At the nose of a robot car, an ultrasonic module looks forward from between two level decks. This part holds it upright. The datum is the module's centre, midway between the decks.

- Decks: facing surfaces 40 mm apart, each 1.6 mm thick, each with a slot 11.4 × 2.0 mm, centred across the car. Pillars tie the decks together 35 mm to each side.
- Module: board 46 × 21 mm, four 2.5 mm screws at ±20.5 across and ±8.3 up.
- On its front are two cans, 16 mm across, at ±13 mm, and a crystal 10.5 × 4 × 3.5 mm, 7.5 mm above centre.
- A knock of 50 N straight back on one can must not break the mount.
- It goes in without screws to the decks.
- 10,000 a year.

The decks can do the holding. A flat panel exactly 40 mm high is trapped between them, with a tab at top and bottom in their slots. The tabs are 9 mm wide and 1.3 mm long, so they stay below the decks' far faces. Small round reliefs at their roots let the shoulders seat.

The panel is routed from 1.6 mm glass-epoxy laminate, 52 mm wide with 4 mm corners, well inside the pillars. The module sits behind it, on screws through 2.7 mm holes. Two 16.6 mm eyes pass the cans, and a slot 18 mm wide and 26 mm high joins them and clears the crystal by about 2 mm.

A knock on one can puts some 20 N on each screw beside it. Outside the eye, where 4.7 mm of width is left, that bends the panel with 20.4 × 11.7 = 239 N mm, or about 120 MPa, well below the laminate's strength. The tabs hold only the panel's middle, so the knock also twists it and must be tested.

The part in build123d (millimetres):

```python
"""Sonar carrier, drawn lying flat about the module's centre: in the car +y is up and +z forward, and the module's board lies against z = 0."""

from build123d import *

LAMINATE = 1.6
LONG_PILLAR_L = 40
SIDES = (1, -1)  # left, right
CARRIER_W = 52
CARRIER_R = 4
TAB_W = 10
TAB_L = 1.3
ROUTER_R = 0.5
SONAR_PITCH = 26
SONAR_HOLES, SONAR_HOLE_D = [(s * 20.5, e * 8.3) for s in SIDES for e in (-1, 1)], 2.7
CARRIER_EYE_D, CARRIER_MIDDLE_W, CARRIER_MIDDLE_H = 16.6, 18, 26

height, tab = LONG_PILLAR_L, TAB_W - 2 * ROUTER_R
with BuildPart() as carrier:
    with BuildSketch():
        RectangleRounded(CARRIER_W, height, CARRIER_R)
        RectangleRounded(tab, height + 2 * TAB_L, ROUTER_R)
        # Router reliefs at the tabs' roots let the shoulders seat on the decks
        with GridLocations(tab + 4 * ROUTER_R, height, 2, 2):
            Circle(2 * ROUTER_R, mode=Mode.SUBTRACT)
        with GridLocations(SONAR_PITCH, 0, 2, 1):
            Circle(CARRIER_EYE_D / 2, mode=Mode.SUBTRACT)
        SlotOverall(CARRIER_MIDDLE_H, CARRIER_MIDDLE_W, rotation=90, mode=Mode.SUBTRACT)
    extrude(amount=LAMINATE)
    with Locations(*SONAR_HOLES):
        Hole(SONAR_HOLE_D / 2)

result = carrier.part
```
